- Hood over the right camera pod of a patrol robot. It keeps light from roof lamps and skylights off the thermal window.
- Datum: the pod's centre.
- Pod: 110 mm wide and 116 high; its front face is 146 mm ahead and its back 146 mm behind.
- M3 threads in its roof, 24 mm to each side, 100 mm ahead and behind.
- Window: 53 mm across, centred 11 mm above the datum. Light steeper than 65° must miss all of it.
- On the column's side a round hub, 68 mm across and centred on the datum, sticks 11 mm out of the pod. A fixed cap passes 63 mm from the datum as the pod tilts.
- Air must pass between hood and pod.
- 100 a year, painted.

The window's lowest point lies 15.5 mm below the pod's centre, and the hood's roof has its inside 61 mm above it. With 49 mm of overhang the steepest light that still gets in comes at atan(76.5/49) = 57°, so 65° is covered. The hood thus runs from 195 mm ahead to 150 behind.

It is 1.5 mm 5052-H32, laser cut and bent four times at 45°. The sloping shoulders stiffen a sheet this thin, which carries nothing but itself. It stands 3 mm above the roof on sleeves, and air passes under it.

The two skirts differ. The outer one comes down to 10 mm above the centre and is raked back at the front. The inner one stops at 36 mm, which clears the 34 mm radius of the hub by 2. At 120 mm overall width it also passes the cap with 3 mm to spare.

The skirts' lower corners are rounded to 5 mm, since people reach past them. So is the outer skirt's front corner at the top of the rake, 38.5 mm above the centre: it lies higher than the others, but left sharp it would meet a hand at the very front of the hood.

The model, in FreeCAD:

```python
"""Right shield."""

import FreeCAD as App
import Part
from FreeCAD import Vector
import math

POD = (110, 116)
SHIELD_T, SHIELD_Y, SHIELD_RAKE, SHIELD_GAP, SHIELD_CORNER = 1.5, (-195, 150), 45, 3, 5
SHIELD_TOP = POD[1] / 2 + SHIELD_GAP + SHIELD_T
SHIELD_PATH = [(60, 10), (60, SHIELD_TOP - 16, 4), (44, SHIELD_TOP, 4), (-44, SHIELD_TOP, 4), (-60, SHIELD_TOP - 16, 4), (-60, 36)]
SHIELD_SCREW_X = 24
SHIELD_SCREWS = [(a * SHIELD_SCREW_X, b * 100) for a in (-1, 1) for b in (-1, 1)]
CLEAR = {3: 3.4, 4: 4.5, 5: 5.5, 6: 6.6, 8: 9}
X, Y, Z = Vector(1, 0, 0), Vector(0, 1, 0), Vector(0, 0, 1)


def course(corners, inset=0):
    """Lines and arcs through corners (x, y, radius) that turn left, moved to the left by inset."""
    spots = [Vector(c[0], c[1], 0) for c in corners]
    ways = [(q - p).normalize() for p, q in zip(spots, spots[1:])]
    edges, last = [], None
    for k, corner in enumerate(corners):
        a, b = ways[max(k - 1, 0)], ways[min(k, len(ways) - 1)]
        spot = spots[k] + Z.cross(a + b) * (inset / (1 + a.dot(b)))
        start = end = spot
        arc = None
        if len(corner) > 2:
            turn = a.getAngle(b)
            radius = corner[2] - inset
            reach = radius * math.tan(turn / 2)
            start, end = spot - a * reach, spot + b * reach
            middle = spot + (b - a).normalize() * (radius * (1 / math.cos(turn / 2) - 1))
            arc = Part.Arc(start, middle, end).toShape()
        if last is not None:
            edges.append(Part.makeLine(last, start))
        if arc is not None:
            edges.append(arc)
        last = end
    return edges


def strip(corners, thickness):
    """The section of a bent sheet, which lies to the left of its corners."""
    a, b = course(corners), course(corners, thickness)
    first = Part.makeLine(b[0].Vertexes[0].Point, a[0].Vertexes[0].Point)
    last = Part.makeLine(a[-1].Vertexes[-1].Point, b[-1].Vertexes[-1].Point)
    return Part.Face(Part.Wire([*a, last, *b[::-1], first]))


section = strip(SHIELD_PATH, SHIELD_T)
section.Placement = App.Placement(Vector(0, SHIELD_Y[0], 0), App.Rotation(X, 90))
shield = section.extrude(Y * (SHIELD_Y[1] - SHIELD_Y[0]))

# the outer skirt is raked back
rake = [
    Vector(0, SHIELD_Y[0], SHIELD_PATH[0][1]),
    Vector(0, SHIELD_Y[0] + SHIELD_RAKE, SHIELD_PATH[0][1]),
    Vector(0, SHIELD_Y[0], SHIELD_PATH[1][1] - 8),
]
shield = shield.cut(Part.Face(Part.makePolygon(rake + rake[:1])).extrude(X * POD[0]))

# all corners of the skirts, and the top of the rake
corners = [
    e for e in shield.Edges
    if isinstance(e.Curve, Part.Line)
    and e.Length < 2 * SHIELD_T
    and abs(e.tangentAt(e.FirstParameter).x) > 0.999
]
shield = shield.makeFillet(SHIELD_CORNER, corners)

screws = [Part.makeCylinder(CLEAR[3] / 2, SHIELD_T, Vector(x, y, SHIELD_TOP), Z * -1) for x, y in SHIELD_SCREWS]
shield = shield.cut(screws)

result = shield
Part.show(result)
```
